The lower arm of an industrial robot has two flat steel seats, each 204 mm long across the arm and 50 mm wide, and each needs a cushion, glued to it, for when the elbow overruns its working range; one design must suit both, 1,200 a year. Measured from the seat's centre, the front one is struck by a 172 mm round iron nose that lies across the middle with its axis along the seat's width and covers half of that width, and the rear one by a 38 mm wide iron nose that lies 71 to 109 mm to one side; in normal work they come no closer to their seats than 32 mm and 40 mm. The elbow's drive can press with 20 kN at the front and 19 kN at the rear, among oil mist, coolant and iron dust.

An overrun is rare, so this block softens the first touch and leaves the holding to the steel behind it. I choose NBR for the oil mist and have it transfer moulded.

The base is 184 × 48 mm, which leaves 10 mm of the seat free at each end and 1 mm at each side. A height of 20 mm keeps the top 12 mm clear of the front nose in normal work, and 20 mm clear of the rear one. All four sides lean in, to 164 × 44 mm at the top, so the block strips from its mould.

The front nose lands on the middle of the length, over half the width. Sunk 10 mm into the block, it bears on about 80 × 22 mm, and 20 kN on that is 11 MPa, more than this rubber can hold. A hard overrun will squeeze the block past half its height there, so it must then be checked for cuts and renewed if it has any, and the front stop needs a test. The rear nose overlaps only the last 11 mm of the top, from 71 to 82 mm off centre. Even spread over 11 × 44 mm, 19 kN is 39 MPa, far more than this rubber can hold. That end will be crushed in a hard overrun, so the block must then be renewed, and the rear stop needs a test.

The part in CadQuery (millimetres):

```python
"""Buffer."""

import cadquery as cq

base = cq.Sketch().rect(184, 48).vertices().fillet(2)
top = cq.Sketch().rect(164, 44).vertices().fillet(2)

buffer = (
    cq.Workplane("XY")
    .placeSketch(base, top.moved(cq.Location(cq.Vector(0, 0, 20))))
    .loft(ruled=True)
)

result = buffer
```
